The elbow motor of our robot stands up through a window in the forearm and needs a cover. Datum: elbow axis on the forearm's top face, x toward the tool.

The window runs from x −35 to 37 and is 70 mm wide, with 7 mm corners. The motor's round tail, 56 mm across, rises 16 mm above the face. It is a 200 V motor, so the cover must resist flame. M4 threads are ready at (±44, ±24). The forearm's top is 95 mm wide including its rounded edges, and a wiring plate begins at x 59. Nothing limits the height.

The cover keeps out dust and fingers and carries no load, but it rides on an arm that starts and stops hard. It comes off for motor service. Quantity: 600 a year.

A round pot on a flange does this in one moulding. I use flame-rated ABS, coloured through, so it needs no paint.

The pot is 88 mm across and 21 mm high with a 2.5 mm wall. That leaves 2.5 mm between its roof and the motor's tail. Its side leans 0.6 mm over the height for draft, and the top edge is rounded 5 mm outside and 2.5 mm inside, so the wall stays even round the bend.

The window's corners reach about 48 mm from the axis, outside the pot, so the flange has to close them. It is a 112 mm disc cut to 92 mm across the arm, to stay within the 95 mm top. Along the arm it ends at x 56, 3 mm short of the wiring plate. The flange is 3.5 mm thick to take countersunk M4 heads, which lie 50 mm from the axis and still have plastic round them.

CAD program (CadQuery, mm):

```python
"""Elbow cap."""

import math

import cadquery as cq

CLEAR = {2.5: 2.9, 3: 3.4, 4: 4.5, 5: 5.5, 6: 6.6, 8: 8.5, 10: 11}
WALL = 2.5  # mouldings
ELBOW_CAP_D, ELBOW_CAP_H, ELBOW_FLANGE_D, ELBOW_FLANGE_W, ELBOW_FLANGE_T = 88, 21, 112, 92, 3.5
ELBOW_CAP_SCREWS = [(x, y) for x in (-44, 44) for y in (-24, 24)]


def elbow_cap_body(inset=0):
    height = ELBOW_CAP_H - inset
    return (
        cq.Workplane("XZ")
        .polyline([
            (0, 0),
            (ELBOW_CAP_D / 2 + 0.3 - inset, 0),
            (ELBOW_CAP_D / 2 - 0.3 - inset, height),
            (0, height),
        ])
        .close()
        .revolve(360, (0, 0), (0, 1))
        .faces(">Z")
        .edges()
        .fillet(5 - inset)
    )


def elbow_cap_outside():
    r, y = ELBOW_FLANGE_D / 2, ELBOW_FLANGE_W / 2
    x = math.sqrt(r**2 - y**2)
    flange = (
        cq.Workplane("XY")
        .moveTo(-x, -y)
        .lineTo(x, -y)
        .threePointArc((r, 0), (x, y))
        .lineTo(-x, y)
        .threePointArc((-r, 0), (-x, -y))
        .close()
        .extrude(ELBOW_FLANGE_T, taper=2)
        .faces(">Z")
        .workplane(origin=(0, 0, ELBOW_FLANGE_T))
        .pushPoints(ELBOW_CAP_SCREWS)
        .cskHole(CLEAR[4], 2 * 4.5, 90)
    )
    return flange.union(elbow_cap_body())


outside = elbow_cap_outside()
room = elbow_cap_body(WALL)

result = outside.cut(room)
```
